We need a guide that takes a fork truck's blade and lifts a 530 kg robot by it. Four share the load, two on each blade. The worst one carries a third, 1.7 kN, upward from the blade.

It stands on the flat top of a mild steel bar, 90 mm wide and 20 mm thick, at the bar's end. Measure from the bar's inner long edge and its top face:
- The blade runs along the bar, with its centre line 90 mm out. It is up to 150 mm wide and 60 mm high.
- Free room: 12 mm inward, 225 mm outward, 110 mm up, and the last 95 mm of the bar's length.
- Between the bar's two guides, the heads of its four M12 screws stand 12 mm up, in the blade's path.

Drivers enter by eye, so leave play round the blade. Expect knocks, coolant and dust. Quantity: 3,200 a year.

The blade needs a closed guide that can't let it slip out sideways, so a short piece of rectangular tube does the whole job. It is sawn from S235 box section, which welds readily to the mild steel bar. The size, 190 x 90 x 5 mm, isn't a usual stock size and has to be ordered specially. A folded channel would need a second piece to close it.

The opening of 180 x 80 mm leaves 30 mm of play across a 150 mm blade and 20 mm over its height. But the tube's floor is only 5 mm above the bar, so a blade that enters low would strike the bar's screw heads, which at 12 mm stand 7 mm higher than that floor. The bar's designer is therefore asked for four counterbores, 20 mm wide and 10 mm deep, and M12x30 screws in place of M12x40. The heads then stand 2 mm above the bar, 3 mm below the tube's floor. Each keeps 10 mm of bar under it, and its screw still reaches 20 mm into the robot's base. On a bar without these counterbores the guide isn't fit for use. The length of 90 mm stays within the 95 mm of free bar.

The tube reaches from 5 mm inward of the bar's inner edge to 185 mm outward of it. The bar ends at 90 mm, so the tube's outer half overhangs. If half the load goes down the outer wall, the floor sees 0.87 kN x 92.5 mm / 375 mm³ = 214 MPa, against a yield of 235. The roof takes some of that, but the margin is small and calls for a proof lift.

CAD program (build123d, mm):

```python
"""Fork pocket. The origin is the tube's centre, 90 mm out from the bar's inner edge and 45 mm above its top face; y runs along the bar, z up."""

from math import acos, sin, tan
from build123d import *

POCKET = (190, 90)
POCKET_WALL = 5
POCKET_LENGTH = 90


def corners(x, y):
    return [(a * x / 2, b * y / 2) for a, b in ((1, 1), (-1, 1), (-1, -1), (1, -1))]


def outline(*points):
    """A face through (x, y) corners; a third number rounds that corner."""
    ends, edges = [], []
    for before, here, after in zip(points[-1:] + points[:-1], points, points[1:] + points[:1]):
        p = Vector(here[:2])
        a, b = (Vector(before[:2]) - p).normalized(), (Vector(after[:2]) - p).normalized()
        if len(here) < 3:
            ends.append((p, p))
            continue
        half = acos(a.dot(b)) / 2
        ends.append((p + a * (here[2] / tan(half)), p + b * (here[2] / tan(half))))
        edges.append(Edge.make_three_point_arc(ends[-1][0], p + (a + b).normalized() * (here[2] / sin(half) - here[2]), ends[-1][1]))
    edges += [Edge.make_line(p[1], q[0]) for p, q in zip(ends, ends[1:] + ends[:1]) if (p[1] - q[0]).length > 1e-6]
    return upward(Face(Wire.combine(edges)[0]))


def upward(face):
    return face if face.normal_at().Z > 0 else -face


def oblong(w, h, r=0, x=0, y=0):
    return outline(*[(x + a, y + b, r) if r else (x + a, y + b) for a, b in corners(w, h)])


def side_view(y, face):
    """A face drawn in (x, z), at that y."""
    return Plane.XZ.offset(-y) * face


with BuildPart() as pocket:
    extrude(side_view(0, oblong(*POCKET, 2 * POCKET_WALL)), POCKET_LENGTH / 2, both=True)
    extrude(side_view(0, oblong(POCKET[0] - 2 * POCKET_WALL, POCKET[1] - 2 * POCKET_WALL, POCKET_WALL)), POCKET_LENGTH / 2, both=True, mode=Mode.SUBTRACT)

result = pocket.part
```
